Behind the sloping chest console of a robot, a part must clamp the console to the body shell, carry a camera and cover the electronics. Depths are from the shell's outer face, distances down from the slope's top edge. The shell is 2.5 mm thick, formed, and varies by some tenths. Its opening runs from 6 to 107 mm down, 206 mm wide at the top and 150 at the bottom. The console's four screw posts end 15 mm deep, at 80 mm either side, 26 down, and 40 either side, 22 down; they take 2.9 mm tapping screws. A lamp board with its screws reaches 20.5 mm deep. The camera is a 32 mm board with holes 28 mm apart, centred 68 mm down; its lens is 22 mm tall, ends 6 mm deep, and has a 25 × 17 mm holder. Several leads leave together 27 mm down. 1,500 a year.

One shallow tray can do all three jobs, and its wells and bosses call for injection moulding. It is ABS with a 2.2 mm wall and 1.5 degrees of draft.

A 5 mm flange round the tray reaches behind the shell's edge. It sits 4.5 mm deep, which leaves 2 mm behind the shell for soft foam that takes up the scatter of the formed wall. Four wells sink the screw heads and bring the tray's floor up to the console's posts, so tightening them squeezes the shell between console and flange.

The tray's floor lies 25 mm deep on the outside. Its inner face, at 22.8 mm, clears the lamp board's screws by 2.3 mm. Four bosses, 3 mm high, hold the camera board 28 mm deep, which puts the lens tip at 6 mm. The lens holder passes a 28 × 20 mm window, and the leads share one 16 mm hole.

The part in build123d (millimetres):

```python
"""Console liner."""

from math import radians, tan
from build123d import *

WALL = 2.5
THIN_WALL = 2.2  # the tray's own wall
MOULD_DRAFT = 1.5
BOSS_DRAFT = 0.5
CLEAR = {2: 2.4, 2.9: 3.2, 3: 3.4, 3.5: 4, 4: 4.5, 5: 5.5, 6: 6.6}
PILOT = {2.2: 1.7, 2.9: 2.3, 3.5: 2.8}
WELL_D = 6.4
LENS_V = -68
RING_V = -27
LINER, LINER_DEPTH, LINER_FLANGE = [(78, -110, 8), (106, -6, 8)], 25, 5
LINER_EDGE, LINER_BOSS_D, LINER_BOSS_H, LINER_WINDOW = 4, 5, 3, (28, 20, 2)  # four bosses stand the camera's board off; its holder passes the window
LINER_PAD = (6, 84, 2)
LINER_RIM = WALL + LINER_PAD[2]
LINER_SCREWS, LINER_JOINT, LINER_CABLE = [(80, -26), (40, -22)], -15, (0, RING_V, 16)
CAMERA_PITCH = 28
BOARD_T = 1.6
FLIP = Rot(180, 0, 0)
SIDES = (-1, 1)


def slope(angle):
    return tan(radians(angle))


def both(half):
    return [*half, *[(-u, v, r) for u, v, r in reversed(half)]]


def outline(corners, inset=0):
    """The face inside corners (u, v, radius)."""
    with BuildSketch() as sketch:
        Polygon(*[c[:2] for c in corners], align=None)
        for u, v, radius in corners:
            if radius:
                fillet(sketch.vertices().sort_by_distance((u, v, 0))[0], radius)
    return shrunk(sketch.face(), inset)


def shrunk(face, by):
    face = Face(face.outer_wire().offset_2d(-by, kind=Kind.INTERSECTION)) if by else face
    return face if face.normal_at().Z > 0 else Face(Wire([e.reversed() for e in reversed(face.outer_wire().order_edges())]))


def oblong(width, height, radius=0, inset=0):
    return outline(both([(width / 2, -height / 2, radius), (width / 2, height / 2, radius)]), inset)


def drafted(face, height, angle, edge=0):
    """A face drawn up along z with draft, its top edge rounded."""
    with BuildPart() as body:
        extrude(face, height, taper=angle)
        if edge:
            fillet(body.faces().sort_by(Axis.Z)[-1].edges(), edge)
    return body.part


def post(d, height, angle=BOSS_DRAFT):
    """A round boss or core pin, d across at z = 0."""
    return Solid.make_cone(d / 2, d / 2 - height * slope(angle), height)


LINER_SEATS = [Pos(s * u, v, LINER_JOINT - THIN_WALL) * FLIP for s in SIDES for u, v in LINER_SCREWS]
CAMERA_HOLES = [Pos(s * CAMERA_PITCH / 2, t * CAMERA_PITCH / 2, -BOARD_T) * FLIP for t in SIDES for s in SIDES]


def liner_skin(inset=0):
    return Pos(0, 0, -LINER_RIM) * drafted(outline(both(LINER), inset), LINER_DEPTH - LINER_RIM - inset, MOULD_DRAFT, LINER_EDGE - inset).mirror(Plane.XY)


def well(depth, grown=0):
    """The bore that sinks a screw's head by depth, from the head's seat outward; grown, the tube round it."""
    return Pos(0, 0, -grown) * post(WELL_D + 2 * grown, depth + grown, -1)


floor = THIN_WALL - LINER_DEPTH
with BuildPart() as liner:
    add(liner_skin())
    extrude(Pos(0, 0, -LINER_RIM) * outline(both(LINER), -LINER_FLANGE), -THIN_WALL)
    add(liner_skin(THIN_WALL), mode=Mode.SUBTRACT)
    with Locations(*LINER_SEATS):
        add(well(LINER_DEPTH + LINER_JOINT - THIN_WALL, THIN_WALL))
        add(well(LINER_DEPTH), mode=Mode.SUBTRACT)
        Hole(CLEAR[2.9] / 2, WALL)
    with Locations(*[Pos(hole.position.X, LENS_V + hole.position.Y, -LINER_DEPTH) * FLIP for hole in CAMERA_HOLES]):
        add(post(LINER_BOSS_D, LINER_BOSS_H))
        Hole(PILOT[2.2] / 2, LINER_BOSS_H)
    extrude(Pos(0, LENS_V, floor) * oblong(*LINER_WINDOW), -THIN_WALL, mode=Mode.SUBTRACT)
    with Locations((*LINER_CABLE[:2], floor)):
        Hole(LINER_CABLE[2] / 2, WALL)

result = liner.part
```
